- Lets cooling air out of a drone's tail on the left side and keeps fingers and twigs out.
- Datum: y aft from the wing's leading edge, z down from the boom axis.
- Opening in the tail cone: 48.2 mm long, 20.2 mm high, corners R9.1, centred at y 758, z 65. The cone's wall is 1.2 mm.
- Cone there: about 33 mm half width, narrowing aft.
- Air: 1.25 l/s at 80 km/h, when the dynamic pressure is 302 Pa.
- Permanently fitted after the tailplane's joint behind it is made.
- Outdoors, -10 to 45 °C.
- 80 a year.

The insert has to lie in a surface that curves and tapers, so I print it by laser sintering in PA12, with both faces taken from the cone's shape. It is glued in by its edge.

It is 48 x 20 mm, which leaves 0.1 mm all round for glue. It stands 0.6 mm proud outside and reaches 2 mm inside the surface. The 2.6 mm thickness covers the whole 1.2 mm edge of the opening and stiffens the bars.

Six upright slots, 2.6 x 12 mm at 6 mm pitch, leave 3.4 mm bars. The slots are too narrow for a finger.

Together they open 180 mm². The air must leave at 1.25 / 0.18 = 7 m/s, which takes about 82 Pa with a flow coefficient of 0.6. That is just over a quarter of the dynamic pressure; whether the tail's own pressure allows it must be tested.

The part in CadQuery (millimetres):

```python
"""Left tail vent."""

import math
import cadquery as cq

Y, Z = cq.Vector(0, 1, 0), cq.Vector(0, 0, 1)
SIDES = (1, -1)  # right, left
HULL = [(-332, 30, 22, 82, 2, 2, 52), (-292, 44, 5, 93, 2.2, 2.3, 50), (-235, 61, -14, 103, 2.5, 2.7, 46), (-150, 79, -33, 111, 2.9, 3.1, 40),
        (-50, 91, -46, 114, 3.4, 3.3, 30), (40, 94, -52, 114, 3.8, 3.3, 22), (160, 94, -49, 114, 3.8, 3.3, 22), (265, 90, -34, 113, 3.4, 3.2, 30),
        (400, 70, -14, 110, 2.8, 2.8, 46), (550, 51, 3, 103, 2.6, 2.6, 54), (740, 34, 25, 93, 2.5, 2.5, 58), (860, 26, 32, 85, 2.5, 2.5, 58), (955, 14, 39, 78, 2.5, 2.5, 58)]
DRAFT = 1.3
VENT_AT, VENT = (758, 65), (48, 20)


def about(centre, size):
    return centre - size / 2, centre + size / 2


def blend(rows, u):
    """The row at station u, on curves that pass through the rows and never overshoot them."""
    rates = [[(q - p) / (b[0] - a[0]) for p, q in zip(a, b)] for a, b in zip(rows, rows[1:])]
    slopes = [rates[0], *([2 * p * q / (p + q) if p * q > 0 else 0 for p, q in zip(a, b)] for a, b in zip(rates, rates[1:])), rates[-1]]
    if not rows[0][0] <= u <= rows[-1][0]:
        k = 0 if u < rows[0][0] else -1
        return [v + m * (u - rows[k][0]) * (i < 4) for i, (v, m) in enumerate(zip(rows[k], slopes[k]))]
    k = min(sum(r[0] <= u for r in rows), len(rows) - 1) - 1
    h = rows[k + 1][0] - rows[k][0]
    t = (u - rows[k][0]) / h
    return [(1 + 2 * t) * (1 - t) ** 2 * a + t * (1 - t) ** 2 * h * p + t * t * (3 - 2 * t) * b + t * t * (t - 1) * h * q for a, b, p, q in zip(rows[k], rows[k + 1], slopes[k], slopes[k + 1])]


def section_point(row, t, draft):
    """A superellipse in (x, z); t runs from 0 on the +z centre line to pi on the -z one."""
    _, half, z0, z1, n0, n1, mid = row
    high, n = (z1 - mid, n1) if t < math.pi / 2 else (mid - z0, n0)
    x = half * round(math.sin(t), 12) ** (2 / n)
    return cq.Vector(x, 0, mid + (high - x * math.tan(math.radians(draft))) * math.copysign(abs(math.cos(t)) ** (2 / n), math.cos(t)))


def flank(rows, y, side=1, inset=0, draft=0):
    """One side of a body's section at y, inset square to its skin."""
    row, fore, aft = (blend(rows, u) for u in (y, y - 1, y + 1))
    fine = [section_point(row, k * math.pi / 120, draft) for k in range(121)]
    run = [0]
    for a, b in zip(fine, fine[1:]):
        run.append(run[-1] + (b - a).Length)
    points = []
    for step in range(15):
        at = run[-1] * step / 14
        k = min(sum(r <= at for r in run), 120) - 1
        t = min((k + (at - run[k]) / (run[k + 1] - run[k])) * math.pi / 120, math.pi)
        out = (section_point(row, t + 0.001, draft) - section_point(row, t - 0.001, draft)).cross(Y).normalized() if 0 < step < 14 else Z * math.cos(t)
        slope = out.dot(section_point(aft, t, draft) - section_point(fore, t, draft)) / 2
        point = section_point(row, t, draft) - out * (inset * math.hypot(1, slope))
        points.append(cq.Vector(side * point.x, y, point.z))
    ways = [cq.Vector(way * side, 0, -math.tan(math.radians(draft))).normalized() * (points[1] - points[0]).Length for way in SIDES]
    return cq.Edge.makeSpline(points, tangents=ways, parameters=list(range(15)), scale=False)


def stations(a, b, step):
    count = max(round((b - a) / step), 4)
    return [a + (b - a) * k / count for k in range(count + 1)]


def body(rows, inset, ys, draft=0):
    return cq.Solid.makeLoft([cq.Wire.assembleEdges([flank(rows, y, side, inset, draft) for side in SIDES]) for y in ys])


def hull(inset, y0, y1):
    """The fuselage between two stations, inset from its outer skin."""
    return cq.Workplane(obj=body(HULL, inset, stations(y0, y1, 28), DRAFT))


def vent_prism():
    return cq.Workplane("YZ", origin=(20, *VENT_AT)).rect(*VENT).extrude(30).edges("|X").fillet(VENT[1] / 2 - 1)


def make_right_tail_vent():
    span = about(VENT_AT[0], 70)
    # the cooling air leaves here
    slots = cq.Workplane("YZ", origin=(0, *VENT_AT)).rarray(6, 1, 6, 1).rect(2.6, 12).extrude(50).edges("|X").fillet(1.2)
    return vent_prism().intersect(hull(-0.6, *span)).cut(hull(2, *span)).cut(slots)


result = make_right_tail_vent().mirror("YZ")
```
